Each robot wrist has two cross shafts that carry drive from an oil chamber into a dry belt case, and each needs a bearing carrier that can be built up on the bench. Depths are from the case floor. The aluminium wall has a 62 mm bore, at one place only 14 deep, and four M4 threads on a 72 mm circle. The shaft runs in two 25 × 47 × 12 bearings, centred 11 and 46 deep, with a 25 × 52 × 7 oil seal outside them. At the thin wall the carrier also supports the swinging wrist through a 60 × 78 × 10 bearing at 26 to 36 and a 60 × 80 × 8 seal at 18 to 26, with up to 2.5 kN across. A pulley turns 7 mm above the floor. 800 a year.

One carrier serves both places. It is a turned C45 sleeve 52 mm deep with an 84 mm flange. The flange is 5 thick and its M4 screws are countersunk, so the pulley clears it by 2 mm. The shaft seal is 7 wide, so its 52 mm seat runs from the flange's face to 2 mm below the floor.

Outside, 61.96 locates in the wall. From 18 to 36 deep follows a ground 60.01 journal for the swing bearing and its seal's lip, and then 58, so that the bearing slides on freely. Between the two, a smooth cone from 60.01 at 36 deep to 58 at 39 deep opens the swing seal's lip as the carrier goes in; a plain step's sharp edge, 1 mm high, would cut it.

Inside, two 47.01 seats let the shaft bearings' outer rings slide in, with a 42 mm bore between them as their shoulders.

Steel is right for the journal. The load acts 17 mm beyond the thin wall, so 2500 × 17 / 15,600 mm³ gives under 3 MPa; stiffness and a hard-wearing seal track decide, not strength.

The part in CadQuery (millimetres):

```python
"""Cartridge. The case floor is at z = 0 and z points out of the wall, so depths are negative; CASE_FLOOR and SWING_RIGHT are measured from the wrist's middle."""

import cadquery as cq

CLEARANCE = {4: 4.5}
SLIP = 0.04
SEAT = 0.01
FLOATING = 0.01
CASE_FLOOR = -92
SWING_RIGHT = -74
CARTRIDGE_D, CARTRIDGE_L, CARTRIDGE_FLANGE, CARTRIDGE_CIRCLE = 62, 52, (84, 5), 72
BEARINGS = {"6005": (25, 47, 12), "6812": (60, 78, 10)}
SEALS = {"cartridge": (25, 52, 7), "swing": (60, 80, 8)}

JOURNAL_Z = [CASE_FLOOR - SWING_RIGHT - z for z in (SEALS["swing"][2] + BEARINGS["6812"][2], 0)]
CARTRIDGE_RINGS, CARTRIDGE_SEAL = (-CARTRIDGE_L, -17), CARTRIDGE_FLANGE[1] - SEALS["cartridge"][2]
JOURNAL_LEAD = 3  # length of the smooth cone that opens the swing seal's lip

edge = 0.5
nose_r = 58 / 2
journal_r = (BEARINGS["6812"][0] + SEAT) / 2
spigot_r = (CARTRIDGE_D - SLIP) / 2
flange_r, flange_top = CARTRIDGE_FLANGE[0] / 2, CARTRIDGE_FLANGE[1]
seal_r = SEALS["cartridge"][1] / 2
bearing_r = (BEARINGS["6005"][1] + FLOATING) / 2
bore_r = 42 / 2
bottom, upper_ring = CARTRIDGE_RINGS
shoulder = bottom + BEARINGS["6005"][2]

CARTRIDGE = [
    # outside, from the bottom up
    (nose_r - edge, bottom),
    (nose_r, bottom + edge),
    (nose_r, JOURNAL_Z[0] - JOURNAL_LEAD),
    (journal_r, JOURNAL_Z[0]),
    (journal_r, JOURNAL_Z[1]),
    (spigot_r, JOURNAL_Z[1]),
    (spigot_r, 0),
    (flange_r - edge, 0),
    (flange_r, edge),
    (flange_r, flange_top - edge),
    (flange_r - edge, flange_top),
    # inside, from the top down
    (seal_r + edge, flange_top),
    (seal_r, flange_top - edge),
    (seal_r, CARTRIDGE_SEAL),
    (bearing_r + edge, CARTRIDGE_SEAL),
    (bearing_r, CARTRIDGE_SEAL - edge),
    (bearing_r, upper_ring),
    (bore_r + edge, upper_ring),
    (bore_r, upper_ring - edge),
    (bore_r, shoulder + edge),
    (bore_r + edge, shoulder),
    (bearing_r, shoulder),
    (bearing_r, bottom + edge),
    (bearing_r + edge, bottom),
]

result = (
    cq.Workplane("XZ")
    .polyline(CARTRIDGE)
    .close()
    .revolve(360, (0, 0, 0), (0, 1, 0))
    # screw holes
    .copyWorkplane(cq.Workplane("XY", origin=(0, 0, flange_top)))
    .polarArray(CARTRIDGE_CIRCLE / 2, 45, 360, 4)
    .cskHole(CLEARANCE[4], 9, 90)
)
```
